- One of four equal loops of a circularly polarised antenna for 5.8 GHz video, on a racing quadcopter.
- Each loop should be one wavelength long, 51.7 mm in free space.
- Datum: the point on the feed cable's axis at the height of the lower legs. z runs up the cable, x along this loop's lower leg.
- The lower leg enters a 0.75 mm radial hole in a hub 3.8 mm across and 2.6 mm high, centred on the datum. It starts at x = 1.2 mm.
- The upper leg ends in a solder bead 1.4 mm across, centred at z = 2.3 mm. It must not touch the hub.
- The loop's plane rises 40 degrees from the hub's, about the lower leg.
- It gets bent in crashes and straightened by hand.
- 40,000 a year.

The loop has to keep its shape, take solder and survive being straightened, so it is 0.7 mm brass wire, formed on a wire bender.

It has a lower leg of 13 mm, an outer arc of 21 mm radius over 63 degrees, and an upper leg of 10.5 mm, with corners of 1.2 mm radius. Along the centre line that makes 13 + 2.5 + 23.1 + 2.4 + 10.5 = 51.4 mm, within 1 percent of the wavelength.

A flat loop would not work here. Its upper leg would end about 1.5 mm off the cable's axis and 1.2 mm up, inside the hub, and short the antenna. I therefore turn the wire by 8.5 degrees before the last bend. That lifts the end to 2.6 mm, 0.6 mm off the axis, where the bead takes it.

All four loops are the same piece, so one bending program makes them.

CAD program (build123d, mm):

```python
"""Antenna lobe. The origin is the brief's datum, but the lower leg and the outer arc lie flat in z = 0; in the antenna the loop is turned up by 40 degrees about x."""

from build123d import *

LOBE_WIRE = 0.7
LOBE_FROM = 1.2                     # radius at which the lower leg starts, inside the hub
LOBE = (("FEED", 13), ("BEND", 117, 1.2), ("BEND", 63, 21), ("TURN", 8.5), ("BEND", 114, 1.2), ("FEED", 10.5))


def bent(moves, start, heading, toward):
    """The centre line that a wire bender's moves give."""
    at, heading, toward, edges = Vector(start), Vector(heading), Vector(toward), []
    for word, size, *radius in moves:
        if word == "TURN":
            toward = toward.rotate(Axis((0, 0, 0), heading), size)
            continue
        if word == "FEED":
            edges.append(Edge.make_line(at, at + heading * size))
        else:
            axis, spoke = Axis((0, 0, 0), heading.cross(toward)), -toward * radius[0]
            edges.append(Edge.make_three_point_arc(*(at - spoke + spoke.rotate(axis, size * k / 2) for k in range(3))))
            heading, toward = heading.rotate(axis, size), toward.rotate(axis, size)
        at = edges[-1] @ 1
    return Wire(edges)


path = bent(LOBE, (LOBE_FROM, 0, 0), (1, 0, 0), (0, 1, 0))
d = LOBE_WIRE

with BuildPart() as part:
    with BuildSketch(Plane(path @ 0, z_dir=path % 0)):
        Circle(d / 2)
    sweep(path=path)

result = part.part
```
